One of two side plates, 56 mm apart, of a column that holds a lifting stage over a moving slide deck; a crash can push the stage's head up with 400 N, 60 mm ahead of the plates. From the nose's lower front corner (y back, z up), the column's foot offers a seat at z -43 from y 206 to 302, with a tongue 2 mm high and 55.9 mm wide that stands up between the plates, and with M4 screws from below at y 216, 233, 275 and 292; the stage meets the inner face with M3 screws at (21, 120.5), (35, 120.5), (25, 4) and (39, 4) and 3 mm dowels at (32, 4) and (32, 110), which must set it upright; a sensor needs M3 threads at (63, 85.5) and (63, 97.5). A cover is screwed on at z 125.5, y 13 and 72, and at y 354.5, z 15 and -50, while the deck's load passes beneath, up to z -9 as far as y 197 and z -17 as far as y 203.

The deck passes under the nose, so the plate is a C: a nose over the deck, a throat 206 mm deep, and a foot behind it. It is 8 mm 6061-T6, profiled from plate and powder coated. The foot's seat, the inner face where the stage and the tongue lie, the dowel hole and slot, and the threads are masked, because the powder is 0.06 to 0.1 mm thick, and the dowels have only 0.02 mm of play and the tongue 0.05 mm a side. In a crash the two plates carry 400 N × 263 mm over sections 87 mm high, at the throat's corner, which gives 5.2 MPa.

The throat's corner has a 25 mm radius that strengthens the root and still clears the deck's load. The inside corner behind the foot has 5.5 mm, which suits a 10 mm cutter. The top slopes down behind y 88, where no height is needed. A heel drops behind the foot to z -65 and gives the cover its lower screw.

The stage's lower dowel sits in a reamed hole and the upper in a slot along the line between them. The slot keeps the stage upright and lets the dowels' distance vary. Both are cut in the same set-up as the foot, so the stage stands square to it.

CAD program (build123d, mm):

```python
"""Right cheek."""

from functools import cache
from build123d import *

UP = (0, 0, 1)
DOWN = (0, 0, -1)
RIGHT = (1, 0, 0)
LEFT = (-1, 0, 0)
BACK = (0, 1, 0)


def both(half, about=0):
    return (about - half, about + half)


def grid(us, vs):
    return [(u, v) for u in (us if isinstance(us, (tuple, list)) else [us]) for v in (vs if isinstance(vs, (tuple, list)) else [vs])]


def about(centres, pattern):
    return [(a + u, b + v) for a, b in centres for u, v in pattern]


pitch = {2.5: 0.45, 3: 0.5, 4: 0.7, 5: 0.8, 6: 1, 8: 1.25, 9.73: 0.907}
clearance = {2.5: 2.9, 3: 3.4, 4: 4.5, 5: 5.5, 6: 6.6}
dowel_d, dowel_l = 4, 12
small_dowel_d = 3
small_dowel_out = 3
corner_r = 5.5
flag_size = (28, 10, 3)
sensor_size, sensor_holes, sensor_hole_z, sensor_gap = (26, 8, 12), both(6), 4, 1
saddle_y = 426
saddle_z = 103
saddle_size = (168, 96, 22)
column_y = 172
column_z = 168
cheek_t = 8
column_ridge = [(0, 125.5), (88, 125.5), (354.5, 33), (354.5, saddle_z - column_z)]
column_h, column_l = column_ridge[0][1], column_ridge[-1][0]
throat_y, throat_r, foot_z = saddle_y - saddle_size[1] / 2 - column_y, 25, saddle_z + saddle_size[2] - column_z
cheek_screws_y = (-38, -21, 21, 38)
roof_screws_y, back_screws_z = (13, 72), (15, -50)
top_screws, bottom_screws = grid((21, 35), 120.5), grid((25, 39), 4)
z_dowels_z = (4, 110)
z_range = (-5, 50)
z_screw_y = 32
yoke_z = 31
yoke_h = 17
yoke_back = 19
z_sensor_y, z_sensor_z = z_screw_y + yoke_back + flag_size[2] + sensor_gap, yoke_z + yoke_h / 2 + z_range[1] + 2


def seats(way, level, points):
    """Places on the face that looks toward way and lies at level; points are in the other two axes."""
    k = [abs(c) for c in way].index(1)
    return [Plane(origin=(*p[:k], level, *p[k:]), x_dir=(0, 1, 0) if k == 0 else (1, 0, 0), z_dir=way).location for p in points]


def turned(*profile):
    """A solid about Z through the corners (diameter, z)."""
    corners = [(0, profile[0][1]), *profile, (0, profile[-1][1])]
    return Solid.revolve(Face(Wire.make_polygon([(d / 2, 0, z) for d, z in corners])), 360, Axis.Z)


def bore(way, level, points, *profile):
    """Holes through the corners (diameter, depth)."""
    tool = turned(*((d, -depth) for d, depth in profile))
    add([at * tool for at in seats(way, level, points)], mode=Mode.SUBTRACT)


def drilled(d, way, level, points, depth):
    bore(way, level, points, (d, 0), (d, depth))


def cleared(m, way, level, points, depth):
    drilled(clearance[m], way, level, points, depth)


def tapped(m, way, level, points, depth):
    """A blind thread, drilled two pitches deeper."""
    core = round((m - pitch[m]) * 20) / 20
    bore(way, level, points, (m, 0), (m, depth), (core, depth), (core, depth + 2 * pitch[m]))


def tapped_through(m, way, level, points, depth):
    drilled(m, way, level, points, depth)


def reamed(way, level, points, press=False, through=None, d=dowel_d, depth=dowel_l / 2 + 0.5):
    """Dowel holes: 0.02 tight in one piece, 0.02 free in the other."""
    size, depth = d - 0.02 if press else d + 0.02, through or depth
    bore(way, level, points, (size, 0), (size, depth), *([] if through else [(d - 0.2, depth), (d - 0.2, depth + 0.6)]))


def hole_and_slot(way, level, points, through=None, d=dowel_d, depth=dowel_l / 2 + 0.5):
    """For a pair of dowels: the slot is as close as the hole across the pair's line, and free along it."""
    near, far = (at.position for at in seats(way, level, points))
    reamed(way, level, points[:1], through=through, d=d, depth=depth)
    with BuildSketch(Plane(origin=far, x_dir=far - near, z_dir=way)) as slot:
        SlotCenterToCenter(1.5, d + 0.02)
    extrude(slot.sketch, amount=-(through or depth), mode=Mode.SUBTRACT)


def small_hole_and_slot(way, level, points, through=None):
    hole_and_slot(way, level, points, through, small_dowel_d, small_dowel_out + 0.5)


def corners_at(sketch, *points):
    return [sketch.vertices().sort_by_distance((*p, 0))[0] for p in points]


def cheek(right):
    """Side of the column: a foot on the saddle, and a nose that reaches over the deck. The right one is the Z stage's datum, and carries its sensor."""
    heel, sole = throat_y + saddle_size[1] + corner_r, column_ridge[-1][1]
    with BuildPart() as part:
        with BuildSketch(Plane.YZ) as side:
            Polygon((0, 0), (throat_y, 0), (throat_y, foot_z), (heel, foot_z), (heel, sole), *column_ridge[::-1], align=None)
            fillet(corners_at(side, (throat_y, 0)), throat_r)
            fillet(corners_at(side, (heel, foot_z), *column_ridge[1:3]), corner_r)
        extrude(amount=cheek_t / 2, both=True)
        cleared(3, RIGHT, cheek_t / 2, top_screws + bottom_screws, cheek_t)
        tapped(3, UP, column_h, grid(0, roof_screws_y), 6.5)
        tapped(3, BACK, column_l, grid(0, back_screws_z), 6.5)
        tapped(4, DOWN, foot_z, grid(0, [saddle_y - column_y + y for y in cheek_screws_y]), 11)
        if right:
            small_hole_and_slot(LEFT, -cheek_t / 2, grid(z_screw_y, z_dowels_z))
            tapped_through(3, RIGHT, cheek_t / 2, about([(z_sensor_y + sensor_size[2] - sensor_hole_z, z_sensor_z)], grid(0, sensor_holes)), cheek_t)
    return part.part


@cache
def make_right_cheek():
    return cheek(True)


result = make_right_cheek()
```
